- Seat for a feed rail, its rack and one foot of the front chuck's stand, on the far beam of a welded tube cutter bed.
- Datum: first foot (x), tube axis (y), rail seat (z = 0).
- Beam: flat top at z -35, from y 215 to 325.
- Deck: sheets 3 mm thick lie on the beam's top, up to y 238, and are fitted after welding.
- Rail: 28 wide, centred on y 305, x -60 to 7,620, M8 screws every 80. It needs a straight edge to lie against.
- Bearing blocks pass 6 mm above the seat and overhang the rail by 16 mm each side.
- Racks: y 248 to 272, x 0 to 7,500, the shortest 1,500 long, M6 screws every 125 at y 264.
- Stand foot: x 7,735 to 7,900, M16 at x 7,760 and 7,840, y 297; 10 mm dowel at x 7,800.
- Peak rack thrust: 28.7 N m x 5 / 0.0318 m = 4,500 N.
- The seat must be level and parallel with its partner 610 mm away; cuts lie within 0.2 mm.
- One per machine, 120 machines a year.

Rail, rack and chuck stand share one surface, so a single milled face sets them all. The pad is S235 flat bar, 8,005 x 85 mm, welded to the beam. Its top, datum edge and threads are cut after stress relief, in one set-up with the opposite pad. Milled earlier, both would be pulled out of line by the welding.

- **Datum edge:** a shoulder 6 mm wide and 4 mm high runs along the rail's outer side. It stays 2 mm below the passing blocks.
- **Height:** 35 mm bridges beam and rail seat. The M16 threads are 24 mm deep with drillings to 28 mm, so 7 mm of metal remains below.
- **Rack screws:** the shortest rack has twelve, so the peak thrust puts 4,500 / 12 = 375 N on each.
- **Dowel hole:** it is 20 mm deep, and brings the stand back to the same place after removal.
- **Inner weld:** the pad leaves only 240 - 238 = 2 mm beside the deck, so a fillet weld with 4 mm legs would foul the deck by 2 mm. Its lower inner edge therefore has a bevel of 6 x 6 mm, which is welded full and flush with the pad's side.

The model, in FreeCAD:

```python
"""Far rail pad. y = 0 lies under the rail's middle, 305 from the tube's axis; x and z are the brief's."""

import FreeCAD as App
import Part
from FreeCAD import Vector

PITCH = {3: 0.5, 4: 0.7, 5: 0.8, 6: 1, 8: 1.25, 10: 1.5, 12: 1.75, 16: 2, 30: 3.5}  # ISO 261 coarse
CORE = {3: 2.5, 4: 3.3, 5: 4.2, 6: 5, 8: 6.8, 10: 8.5, 12: 10.2, 16: 14, 30: 26.5}  # tap drills
DOWEL_D, DOWEL_L = 10, 40  # reamed through both pieces once they are aligned, and tight in one
BED_X = (-85, 8240)
PAD_X, PAD_Y, PAD_H = (BED_X[0], 7920), (240, 325), 35
SHOULDER_H = 4  # the rails' datum edge
WELD_BEVEL = 6  # along the lower inner edge, for a flush weld beside the deck
RAIL = {30: (28, 26, 20.5, 80, 8, 9, 14, 12), 20: (20, 17.5, 14.6, 60, 5, 6, 9.5, 8.5)}
RAIL_X, RAIL_Y, RAIL_L = -60, 305, 3840
RACK_HOLES = 125
RACK_HOLE_Y = 14
RACK_Y = 250
RACK_L = 2000
END_RACK_L = 1500
RACKS = 3
FRONT_X = 7870
STAND_SCREW_X = (-110, -30)
STAND_SCREW_Y = 297


def block(x, y, z):
    return Part.makeBox(x[1] - x[0], y[1] - y[0], z[1] - z[0], Vector(x[0], y[0], z[0]))


def bore(d, depth, place):
    return Part.makeCylinder(d / 2, depth, place, Vector(0, 0, -1))


def tap(places, d, depth):
    """Blind threads under a face, drilled two pitches deeper."""
    return [
        bore(d, depth, place).fuse(bore(CORE[d], 2 * PITCH[d], place - Vector(0, 0, depth)))
        for place in places
    ]


def spaced(length, pitch):
    """Holes at a pitch, about the middle of a length."""
    count = round(length / pitch)
    return [(k - (count - 1) / 2) * pitch for k in range(count)]


FEED_RAIL_HOLES = [
    Vector(RAIL_X + (k + 0.5) * RAIL_L + x, 0, 0)
    for k in range(2)
    for x in spaced(RAIL_L, RAIL[30][3])
]
FEED_RACK_HOLES = [
    Vector(k * RACK_L + length / 2 + x, RACK_Y + RACK_HOLE_Y - RAIL_Y, 0)
    for k, length in enumerate([RACK_L] * RACKS + [END_RACK_L])
    for x in spaced(length, RACK_HOLES)
]

inner, outer = (y - RAIL_Y for y in PAD_Y)
stand_y = STAND_SCREW_Y - RAIL_Y

pad = block(PAD_X, (inner, outer), (-PAD_H, 0))
shoulder = block((PAD_X[0], RAIL_X + 2 * RAIL_L), (RAIL[30][0] / 2, outer), (0, SHOULDER_H))
pad = pad.fuse(shoulder).removeSplitter()
edge = Vector(PAD_X[0], inner, -PAD_H)
corners = [edge, edge + Vector(0, WELD_BEVEL, 0), edge + Vector(0, 0, WELD_BEVEL), edge]
bevel = Part.Face(Part.makePolygon(corners)).extrude(Vector(PAD_X[1] - PAD_X[0], 0, 0))
pad = pad.cut(bevel)

holes = tap(FEED_RAIL_HOLES, 8, 18)
holes += tap([Vector(FRONT_X + x, stand_y, 0) for x in STAND_SCREW_X], 16, 24)
dowel = Vector(FRONT_X + sum(STAND_SCREW_X) / 2, stand_y, 0)
holes.append(bore(DOWEL_D, DOWEL_L / 2, dowel))
holes += tap(FEED_RACK_HOLES, 6, 15)

result = pad.cut(Part.makeCompound(holes)).removeSplitter()
Part.show(result)
```
